- Winds the spring of a small clockwork toy, between a child's finger and thumb.
- Shaft: 2 mm hardened steel, knurled near its end, with three grooves 1.6 mm in diameter and 0.7 mm wide that begin 0.8, 2.1 and 3.4 mm from the end. Take the shaft's end as datum.
- Torque: 33 N mm at full winding.
- Pull: 90 N along the shaft for 10 s. It may not come off, and no friction fit is trusted with this.
- Room: the floor lies 13.8 mm below the shaft's axis. Outward, up to 7 mm beyond the shaft's end.
- The shaft's end must not be exposed.
- 200,000 a year.

The grooves can only hold 90 N if plastic fills them, so the knob is injection moulded in ABS over the finished shaft. The three rings offer 3 x π/4 x (2² - 1.6²) = 3.4 mm², which bear 27 MPa. The knurl takes the torque.

It is 10.8 mm across, so full winding asks for 33 / 5.4 = 6 N at the rim. Eighteen small ribs give grip. That size stays 8.4 mm clear of the floor.

The face covers the shaft's end by 1.2 mm. Behind it the knob is hollow, with a hub of 4.2 mm at its end that widens toward the face. The hub ends 6.2 mm behind the face and stands 1.8 mm out of the skirt, far enough to enclose all three grooves. The front edge is bevelled.

The part in CadQuery (millimetres):

```python
"""Knob. Its face lies on z = 0, its hub points to -z; the shaft's end, the brief's datum, lies at z = -1.2."""

import cadquery as cq

WALL = 1.3
SHAFT_D = 2
ARBOR_ENDS = (-7, 33)
KNOB_D, KNOB_L, KNOB_FACE_Y, KNOB_RIBS, KNOB_RIB_D, KNOB_HUB_L = 10.8, 4.4, 34.2, 18, 1.2, 6.2
ARBOR_GROOVE_D, ARBOR_GROOVE_W, ARBOR_GROOVES_Z = 1.6, 0.7, (28.9, 30.2, 31.5)  # the knob is moulded into these, which hold it against a pull
WHEEL_HUB_D = 4.2


def make_arbor():
    # The knurl over which the knob is moulded is drawn smooth
    arbor = (
        cq.Workplane("XY", origin=(0, 0, ARBOR_ENDS[0]))
        .circle(SHAFT_D / 2)
        .extrude(ARBOR_ENDS[1] - ARBOR_ENDS[0])
        .faces("|Z")
        .edges()
        .chamfer(0.3)
    )
    for z in ARBOR_GROOVES_Z:
        groove = (
            cq.Workplane("XY", origin=(0, 0, z))
            .circle(SHAFT_D)
            .circle(ARBOR_GROOVE_D / 2)
            .extrude(ARBOR_GROOVE_W)
        )
        arbor = arbor.cut(groove)
    return arbor


outline = (
    cq.Sketch()
    .circle(KNOB_D / 2 - 0.4)
    .parray((KNOB_D - KNOB_RIB_D) / 2, 0, 360, KNOB_RIBS)
    .circle(KNOB_RIB_D / 2)
    .reset()
    .clean()
)
rim = cq.Workplane("XY", origin=(0, 0, -KNOB_L))

bevel = rim.circle(KNOB_D / 2 - 0.8 + KNOB_L).extrude(KNOB_L, taper=45)
cavity = rim.circle(KNOB_D / 2 - 1.6).extrude(KNOB_L - WALL, taper=1)
hub = (
    cq.Workplane("XY", origin=(0, 0, -KNOB_HUB_L))
    .circle(WHEEL_HUB_D / 2)
    .extrude(KNOB_HUB_L - WALL, taper=-5)
)

knob = (
    rim.placeSketch(outline)
    .extrude(KNOB_L, taper=1)
    .intersect(bevel)
    .cut(cavity)
    .union(hub)
    .cut(make_arbor().translate((0, 0, -KNOB_FACE_Y)))
)

result = knob
```
